Latch that holds a circuit breaker's linkage until a small shaft is turned. Datum: its pivot, a fixed bar of 15.875; across and up are positive.

- Link pin, 12 diameter, at 1 across and 61 down. Two links, 26.2 apart, press on it with 2,000 N square to the arm.
- Release shaft, 15.875 diameter, at 112 across and 47 up, milled to half its section where the latch passes. The latch rests on its round from above, 2 from letting go.
- The load mustn't turn the shaft. Once released, the latch falls 32°, and must keep the shaft turned until it is set again.
- An adjustable stop screw comes down on its back at 45 across, 43 up.
- A reset spring's 3.2 wire end hooks in 16.3 from the pivot, 22° above horizontal.
- 10,000 operations; 1,000 a year.

The 2,000 N at 61 becomes about 1,000 N where the latch meets the shaft, some 120 out. The resting face is straight and tangent to the shaft's round, so its push goes through the shaft's axis and can't turn it.

From the corner of that face a rim of 120.8 radius, centred on the pivot, runs back over 35°. During the 32° fall it slides past the shaft's milled side and keeps it from turning back.

Plate with two bores is quickest laser-cut. I take 42CrMo4, ream the bores to 16 and 12, harden the resting face and grind it together with the sides, to 9.2 thick. Beside the hub the blade is 27 high, and 1,000 N at 104 gives about 90 MPa.

The hub's radius is 16 and the nose round the link pin 12. The back is a straight edge for the stop screw. A 4 mm hole takes the spring's end.

The part in build123d (millimetres):

```python
"""Trip latch. Its face lies on the round of the half shaft, and so can't turn it; once that has turned, the rim keeps it turned until the latch is set again."""

from math import acos, asin, atan2, cos, degrees, dist, radians, sin
from build123d import *

def polar(centre, radius, angle):
    return centre[0] + radius * cos(radians(angle)), centre[1] + radius * sin(radians(angle))


def heading(a, b):
    return degrees(atan2(b[1] - a[1], b[0] - a[0]))


O = (0, 0)
PIN = 12
BAR = 16
BRIGHT_BAR = 15.875
RESET_SPRING = dict(wire=3.2, mean=30, turns=6, length=29, end=4.8, tang=16.3, preload=80)  # 2.7 N m; the trip latch's weight and the half shaft's drag take 0.9
RESET_HOLE = 4
RESET_WAY = 22
LINK_NOSE = 12
LATCH_T = 9.2
LATCH_PIVOT, LATCH_ARM, LATCH_SET, LATCH_SWING, LATCH_HEEL, LATCH_HUB = (78, 498), 61, -89, 35, 14, 16
RELEASE_Y = 190
TRIP_Z = 545
TRIP = (RELEASE_Y, TRIP_Z)
LATCH_RIM = 120.8
LATCH_FACE = heading(LATCH_PIVOT, TRIP) + degrees(asin((LATCH_HEEL + BRIGHT_BAR / 2) / dist(LATCH_PIVOT, TRIP)))
LATCH_CORNER = LATCH_FACE - degrees(asin(LATCH_HEEL / LATCH_RIM))
LATCH_BACK = [polar(O, LATCH_HEEL, LATCH_CORNER + 90), polar(O, LATCH_RIM - 22, LATCH_CORNER + 12)]  # its upper edge, from the pivot


def web(a, ra, b, rb):
    """Two round ends and the tangents between them."""
    way, spread = heading(a, b), degrees(acos((ra - rb) / dist(a, b)))
    with BuildSketch() as sketch:
        with BuildLine():
            ThreePointArc(polar(a, ra, way + spread), polar(a, ra, way + 180), polar(a, ra, way - spread))
            Line(polar(a, ra, way - spread), polar(b, rb, way - spread))
            ThreePointArc(polar(b, rb, way - spread), polar(b, rb, way), polar(b, rb, way + spread))
            Line(polar(b, rb, way + spread), polar(a, ra, way + spread))
        make_face()
    return sketch.sketch


def rounds(d, places=(O,), plane=Plane.XY):
    with BuildSketch(plane) as sketch:
        with Locations(*places):
            Circle(d / 2)
    return sketch.sketch


THROUGH = dict(amount=1000, both=True, mode=Mode.SUBTRACT)

rim, corner, pin = LATCH_RIM, LATCH_CORNER, polar(O, LATCH_ARM, LATCH_SET)
with BuildPart() as part:
    with BuildSketch():
        with BuildLine():
            ThreePointArc(*[polar(O, rim, corner + k * LATCH_SWING / 2) for k in range(3)])
            Polyline(polar(O, rim, corner + LATCH_SWING), polar(O, rim - 12, corner + LATCH_SWING), *reversed(LATCH_BACK), polar(O, LATCH_HEEL, LATCH_FACE - 90), polar(O, rim, corner))
        make_face()
        add(web(O, LATCH_HUB, pin, LINK_NOSE))
    extrude(amount=LATCH_T / 2, both=True)
    extrude(rounds(BAR), **THROUGH)
    extrude(rounds(PIN, [pin]), **THROUGH)
    extrude(rounds(RESET_HOLE, [polar(O, RESET_SPRING["tang"], RESET_WAY)]), **THROUGH)

result = part.part
```
